This is the floor of a benchtop robot's base: it carries the electrics and stands on the feet. x runs from the middle, y back from the nose; the pan's underside is 30 mm above the bench.

It slides between side plates 444.1 mm apart, which have screw holes for M5 at y 90, 300 and 520, 16 mm above the underside. Front and rear walls leave y 30 to 572 free. M8 feet stand at x ±190, y 85 and 520; each may carry 250 N.

Electrics, all M4 and fitted from above unless noted: power supply at (145, 360), holes 50 x 150, screwed from below; four drivers at x -135, y 215, 300, 385, 470, holes 112 apart in x; relay (20, 310), 48 apart; terminal strip (20, 190), 84; earth bar (40, 520), 68; earth tag (150, 495). The board, on M3 standoffs, is at (5, 430), holes 120 x 110. A rear fan with a 57 mm opening needs an air inlet near the front. Yearly need: 300.

A tray with two folded sides does the job: the floor carries the electrics, and the sides take the screws from the plates. I cut it by laser from 2.28 mm DC01 and fold it twice; it is zinc plated.

The feet set the thickness. Each stands 32 mm inside the side plate, so 250 N bends the floor with 8,000 N mm. Spread over about 100 mm of width, that gives 8,000 / (100 x 2.28² / 6) = 92 MPa, below the 140 MPa or so at which this steel starts to yield.

The tray is 443.5 ± 0.4 mm wide, which leaves 0.3 mm a side to slide in, and 540 mm long. Only 0.1 mm a side would be too tight for folded sheet: a width across two folds varies by about ±0.4 mm, so a tray could come out 0.2 mm wider than the gap. As it is, the widest tray has 0.2 mm to spare in all and the narrowest 1 mm; the side screws draw the sides out to the plates. Its sides are 24 mm high. Sheet this thin holds no useful thread, so the side screws and most of the electrics get holes for clinch nuts, 6.4 and 5.4 mm. Eight slots of 70 x 5 mm near the front give 2,750 mm² of air inlet, a little more than the fan's opening.

The model, in CadQuery:

```python
"""Pan."""

import cadquery as cq

CLEARANCE = {3: 3.4, 4: 4.5, 5: 5.5, 6: 6.6, 8: 9}
CLINCH = {4: (5.4, 7.9), 5: (6.4, 8.7)}  # hole and body of self-clinching nuts
BASE_HALF = 230
FOOT_H = 30
SIDE_T = 7.94
PAN_T = 2.28
INNER_HALF = BASE_HALF - SIDE_T
LOOSE_HALF = INNER_HALF - 0.31  # 443.5 +-0.4 over both folds: the widest pan still slides in between the side plates
PAN_Y, PAN_LIP = (31, 571), 24
PAN_SCREWS = [(y, 46) for y in (90, 300, 520)]
FEET = [(x, y) for x in (-190, 190) for y in (85, 520)]
SUPPLY_AT, RELAY_AT, STRIP_AT, BOARD_AT, EARTH_AT = (145, 360), (20, 310), (20, 190), (5, 430), (150, 495)
DRIVERS_AT = {"Y": (-135, 215), "R": (-135, 300), "X": (-135, 385), "Z": (-135, 470)}  # board and drivers lie within reach from the rear
SUPPLY_HOLES = (50, 150)
DRIVER_HOLES = [(-56, 0), (56, 0)]
RELAY_HOLES = [(-24, 0), (24, 0)]
STRIP_HOLES = [(-42, 0), (42, 0)]
EARTH_BAR_AT, EARTH_BAR_HOLES = (40, 520), [(-34, 0), (34, 0)]
TRAY_SCREWS = [(x + u, y + v) for centres, holes in ((DRIVERS_AT.values(), DRIVER_HOLES), ([RELAY_AT], RELAY_HOLES), ([STRIP_AT], STRIP_HOLES), ([EARTH_BAR_AT], EARTH_BAR_HOLES))
               for x, y in centres for u, v in holes]
BOARD_SCREWS = [(x, y) for x in (-60, 60) for y in (-55, 55)]


def block(half, level, radius):
    """A block as long as the pan, from level upwards, its lower long edges rounded."""
    return (
        cq.Workplane("XY", origin=(0, PAN_Y[0], level))
        .box(2 * half, PAN_Y[1] - PAN_Y[0], PAN_LIP, centered=(True, False, False))
        .edges("|Y and <Z")
        .fillet(radius)
    )


def drill(points, d, centre=(0, 0)):
    """Pins that cut holes through the floor."""
    return cq.Workplane("XY", origin=(*centre, 0)).pushPoints(points).circle(d / 2).extrude(PAN_T)


p = block(LOOSE_HALF, 0, 2 * PAN_T).cut(block(LOOSE_HALF - PAN_T, PAN_T, PAN_T))

slots = cq.Workplane("XY", origin=(110, 130, 0)).rarray(12, 1, 8, 1).slot2D(70, 5, 90).extrude(PAN_T)
lip = [(y, z - FOOT_H) for y, z in PAN_SCREWS]
lip_holes = cq.Workplane("YZ").pushPoints(lip).circle(CLINCH[5][0] / 2).extrude(LOOSE_HALF, both=True)
supply_holes = (
    cq.Workplane("XY", origin=(*SUPPLY_AT, 0))
    .rarray(*SUPPLY_HOLES, 2, 2)
    .circle(CLEARANCE[4] / 2)
    .extrude(PAN_T)
)

result = (
    p.cut(slots)
    .cut(lip_holes)
    .cut(drill(FEET, CLEARANCE[8]))
    .cut(supply_holes)
    .cut(drill(TRAY_SCREWS + [EARTH_AT], CLINCH[4][0]))
    .cut(drill(BOARD_SCREWS, 4.2, BOARD_AT))
)
```
